Inside the transformer, four soft aluminium bars bolt to the lower ends of the 400 V bushing stems. The nuts must not dig into the aluminium, so one of these parts goes on each side of every bar: eight a transformer, 3,200 a year.

From the fixed upper nut downward, the 12 mm threaded stem has 32 mm left. On it go your part, the bar, your part again, a spring washer 29 mm across and 3 mm thick, and a 10.8 mm nut. The bar is 5 mm thick and 30 mm wide, with a 13.5 mm hole, and ends 15 mm beyond the stem's axis. The nuts are brass, 18 mm across flats.

The lower nut is tightened to 15 N m, which gives 15 / (0.2 × 0.012) = 6.3 kN. Up to 231 A passes from bar to stem through this joint, continuously.

It works at the surface of mineral oil that reaches about 100 °C.

An M12 nut directly on the bar would bear on about π/4 × (18² - 13.5²) = 111 mm², or 56 MPa. Soft aluminium creeps under that in hot oil, the joint slackens and then heats up.

A washer of 30 mm diameter raises the area to π/4 × (30² - 13.5²) = 564 mm² and brings the pressure down to 11 MPa. It is as wide as the bar, so nothing overhangs, and the 29 mm spring washer sits fully on it. The bore of 12.5 mm fits the stem closely.

At 4 mm it is thick enough to spread the nut's force over the 6 mm that it stands out beyond the flats. Two of them with the bar, washer and nut take 26.8 mm of the 32 mm of stem.

I choose brass C260 because the current passes through it too, at 231 / 564 = 0.4 A/mm², and it matches the nuts. It is laser-cut from sheet and deburred, so that no burr scores the bar.

CAD program (CadQuery, mm):

```python
"""Riser pad."""

import cadquery as cq

STEM_D = 12
STEM_WASHER_T = 4
STEM_HOLE = STEM_D + 0.5
RISER_PAD_D = 30


def make_riser_pad():
    return (
        cq.Workplane("XY")
        .circle(RISER_PAD_D / 2)
        .circle(STEM_HOLE / 2)
        .extrude(STEM_WASHER_T)
    )


result = make_riser_pad()
```
